A rover's claw is built between two equal plates, 26 mm apart. Two are needed a year. Datum: the tool's axis, at the rear block's screws; forward is positive.

- Rear block, 50 mm wide: M3 threads at 0, ±20.
- Motor block, 40 mm wide, from 46.5 to 65.5: M3 threads at 58.5, ±15.
- Finger pivots: 6 mm pins with M3 threaded ends, at 89.5, ±60.

Between the plates a nut slides from 12 to 38.5. Its pins, at ±24, carry links 11 mm wide and 3 mm thick that run out to the fingers' tails, at 60.8, ±78.2 with the claw shut and at 55.6, ±63.1 with it fully open. These links lie in the same layer as the plates and must not touch them.

Each pivot pushes outward with up to 520 N a plate. The claw also holds 5 kg, 166 mm ahead of the datum, in any roll position. Dusty, dry.

The links share the plate's layer, so they shape it. Between the blocks the plate narrows to a neck 32 mm wide. The links' inner edges run at 18.5 mm from the axis, which leaves 2.5 mm. The wide rear end stops 4.5 mm ahead of its screws, 2 mm short of the links with the claw fully open.

Past the neck two arms reach out to the pivots, 25 mm wide at the root and about 19 mm at the end. The pivots push outward, mostly along the arms.

I use 3 mm 6061-T6, laser cut. With the payload's weight in the plates' plane, the neck sees 49 N × 166 mm over 2 × 512 mm³ = 8 MPa. With the weight across the plates, each neck bends in an S between its screws: 24.5 N × 58.5 mm / 2 over 48 mm³ = 15 MPa, and the pull or push along it adds 2 MPa. The grip loads the plate most, at the arms' roots: 520 N × 24 mm over 312 mm³ = 40 MPa, and 6 MPa of pull. The alloy yields at about 275 MPa.

Pivot holes are 3.1 mm, close on the M3 screws, because they place the fingers. The block holes are 3.4 mm, to take up tolerance. The outline is symmetrical, so one cut piece serves both faces.

The model, in OpenSCAD:

```openscad
// Palm plate. x = 0 lies 110.5 mm behind the datum; z = 0 is the face that lies on the blocks.

$fn = 96;
eps = 0.01;

BOTH = [-1, 1];
CLEARANCE = 3.4;  // M3
HEAD_FACE = 92;
ROLL_WIDTH = 12;  // crossed roller bearing
PALM_X = HEAD_FACE + ROLL_WIDTH + 0.5;
PALM_BLOCK = [12, 50];
PALM_T = 3;
CLAW_MOUNT_X = 157;
CLAW_MOUNT = [19, 40];
KNUCKLE = [200, 60];

PALM_FRONT = PALM_X + PALM_BLOCK[0];
PALM_MIDDLE = PALM_X + PALM_BLOCK[0] / 2;
CLAW_MOTOR_X = CLAW_MOUNT_X + CLAW_MOUNT[0];
PALM_PLATE_SCREWS = [
    for (t = BOTH) [PALM_MIDDLE, t * 20],
    for (t = BOTH) [CLAW_MOTOR_X - 7, t * 15]
];
KNUCKLE_HOLES = [for (s = BOTH) [KNUCKLE[0], s * KNUCKLE[1]]];

kx = KNUCKLE[0];
ky = KNUCKLE[1];
half = [
    [PALM_X + 1, 25],
    [PALM_FRONT - 1.5, 25],
    [PALM_FRONT - 1.5, 16],
    [CLAW_MOUNT_X, 16],
    [kx - 6, ky + 10],
    [kx + 11, ky + 2],
    [kx - 14, 14],
    [kx + 22, 9]
];

// Rounds the inner corners, then the outer ones.
module round_corners(r) {
    offset(r = r) offset(delta = -r)
        offset(r = -r) offset(delta = r)
            children();
}

module outline() {
    polygon([
        for (p = half) [p[0], -p[1]],
        for (i = [len(half) - 1 : -1 : 0]) half[i]
    ]);
}

// Holes through the plate.
module holes(points, d) {
    for (p = points)
        translate([p[0], p[1], -eps])
            cylinder(d = d, h = PALM_T + 2 * eps);
}

difference() {
    linear_extrude(height = PALM_T)
        round_corners(3) outline();
    holes(PALM_PLATE_SCREWS, CLEARANCE);
    holes(KNUCKLE_HOLES, 3.1);
}
```
